A toy robot wears a small raised badge high on its chest. It is decoration only, but a child will pick at it.

- It sits on a flat ABS pad, 36 mm long and up to 22 mm wide. The datum is the pad's surface at a hole on its centre line, 20 mm from the lower end and 15.8 mm from the upper.
- The hole is 2.8 mm wide across the pad and about 9 mm long along it, from 6 mm below the datum to 3 mm above. It runs level into the chest, not square to the pad, so 2 mm under the surface its lower wall is only 3.2 mm below the datum. There is free room behind it.
- The pad slopes 36° from level, so the badge must not slide while it is being fixed.
- If fingers get hold of it, it must stand a pull of 67 N.
- Its visible face must be free of sink marks.
- We need 100,000 a year.

A badge that only has to look right and stay on can be one small moulding. I make it in ABS and cement it to the pad.

It is an egg-shaped button, 27.5 mm long, 15.6 mm wide and 4 mm high, so pad shows all round it. Solid, it would sink at the crown. A pocket 1.7 mm deep underneath leaves 2.3 mm of plastic there.

The rim round the pocket still offers about 240 mm² for cement. A pull of 67 N is then 67/240 = 0.28 MPa, little for a solvent joint in ABS, though a pull test must confirm it.

One peg, 2.6 mm across, reaches 2 mm below the rim. It drops into the hole and is there to keep the badge from sliding down the slope while the cement sets. It tapers by 1° a side so that it leaves the mould.

The peg stands 1.8 mm from the datum toward the lower end (-y). At the datum its tip would be 2 mm clear of the hole's lower wall, and the badge could slide that far. Here the gap is 0.2 mm.

A solid peg would be thicker than the 2.2 mm of plastic over it, so it would draw a sink mark in the visible face. A hole 1.2 mm wide and 3.7 mm deep therefore runs up its middle, with the same taper. It leaves a wall of 0.6 to 0.8 mm, well under half of the plastic over it.

The part in CadQuery (millimetres):

```python
"""Chest oval."""

import math
import cadquery as cq

PEG = 2.6  # diameter of the peg
PEG_AT, PEG_CORE = (0, -1.8), 1.2  # its place, close to the lower wall of the pad's hole, and the hole up its middle
OVAL = ((-14, 2.5, 1.3, 2), (-11.5, 5, 2.6, 2), (-4, 7.2, 3.8, 2), (5, 7.8, 4, 2), (11, 6.3, 3, 2), (13.5, 3, 1.5, 2))


def rod(at, d, a, b, draft=0.0):
    """A pin or hole of diameter d at a, narrowing toward b by the draft."""
    length = abs(b - a)
    end = d / 2 - length * math.tan(math.radians(draft))
    return cq.Workplane(obj=cq.Solid.makeCone(d / 2, end, length, cq.Vector(*at, a), cq.Vector(0, 0, math.copysign(1, b - a))))


def running(steps):
    """The distance covered at the start and after each step."""
    run = [0]
    for step in steps:
        run.append(run[-1] + step)
    return run


def passed(run, s):
    """How many of the distances in run lie at or before s."""
    return sum(r <= s for r in run)


def eased(rows, count):
    """Rows at even steps, on curves that pass through the given rows and never overshoot them."""
    steps = [math.hypot(b[0] - a[0], max(abs(b[1] - a[1]), abs(b[2] - a[2]))) for a, b in zip(rows, rows[1:])]
    rates = [[(v - u) / h for u, v in zip(a, b)] for a, b, h in zip(rows, rows[1:], steps)]
    slopes = [rates[0], *([2 * p * q / (p + q) if p * q > 0 else 0 for p, q in zip(a, b)] for a, b in zip(rates, rates[1:])), rates[-1]]
    run, out = running(steps), []
    for i in range(count):
        s = i * run[-1] / (count - 1)
        k = min(passed(run, s), len(steps)) - 1
        t, h = (s - run[k]) / steps[k], steps[k]
        out.append([(1 + 2 * t) * (1 - t) ** 2 * a + t * (1 - t) ** 2 * h * p + t * t * (3 - 2 * t) * b + t * t * (t - 1) * h * q for a, b, p, q in zip(rows[k], rows[k + 1], slopes[k], slopes[k + 1])])
    return out


def arch(half, high, n, lean):
    """Seventeen points evenly along a half section: n = 2 is an ellipse, more is fuller."""
    turns = [k * math.pi / 200 for k in range(101)]
    fine = [(half * abs(math.cos(t)) ** (2 / n) * (1 - lean * math.sin(t) ** (2 / n) * high / half), high * math.sin(t) ** (2 / n)) for t in turns]
    run = running(math.dist(a, b) for a, b in zip(fine, fine[1:]))
    side = []
    for k in range(8):
        s = run[-1] * k / 8
        i = passed(run, s) - 1
        side.append(tuple(a + (b - a) * (s - run[i]) / (run[i + 1] - run[i]) for a, b in zip(fine[i], fine[i + 1])))
    return [*side, (0, high), *((-u, h) for u, h in side[::-1])]


def skin(rows, count=20):
    """A sculpted body, lofted along y and drafted toward +z.
    Rows are (station, half width, height over the parting, fullness)."""
    lean = math.tan(math.radians(2))
    rows = eased(rows, count)
    middle, reach = (rows[0][0] + rows[-1][0]) / 2, (rows[-1][0] - rows[0][0]) / 2

    def station(s, h):
        return s - lean * h * (s - middle) / reach

    wires = []
    for i, (s, half, high, n) in enumerate(rows):
        points = [(u, station(s, h), h) for u, h in arch(half, high, n, lean)]
        stubs = []
        for j, k in ((0, 1), (16, 15)):
            drop = max(points[k][2], 0.6)
            x = points[j][0] - (points[k][0] - points[j][0]) / points[k][2] * 0.5 * drop
            stubs.append((x, station(s, -drop) if i in (0, count - 1) else s, -drop))
        points = [cq.Vector(*p) for p in (stubs[0], *points, stubs[1])]
        spline = cq.Edge.makeSpline(points, parameters=list(range(19)))
        wires.append(cq.Wire.assembleEdges([spline, cq.Edge.makeLine(points[-1], points[0])]))
    above = cq.Workplane("XY").box(60, 60, 30, centered=(True, True, False))
    return cq.Workplane(obj=cq.Solid.makeLoft(wires)).intersect(above)


# the pocket, narrowing upward by 8 degrees
inset = 2.7 * math.tan(math.radians(8))
mouth = cq.Sketch().rect(8, 15.5).vertices().fillet(3.5).reset()
floor = cq.Sketch().rect(8 - 2 * inset, 15.5 - 2 * inset).vertices().fillet(3.5 - inset).reset()
pocket = (
    cq.Workplane("XY", origin=(0, 0.75, -1))
    .placeSketch(mouth, floor.moved(cq.Location(cq.Vector(0, 0, 2.7))))
    .loft(ruled=True)
)

result = (
    skin(OVAL, count=14)
    .cut(pocket)
    .union(rod(PEG_AT, PEG, 2, -2, 1))
    .cut(rod(PEG_AT, PEG_CORE, -2.1, 1.7, 1))  # as deep as the pocket, against a sink mark
)
```
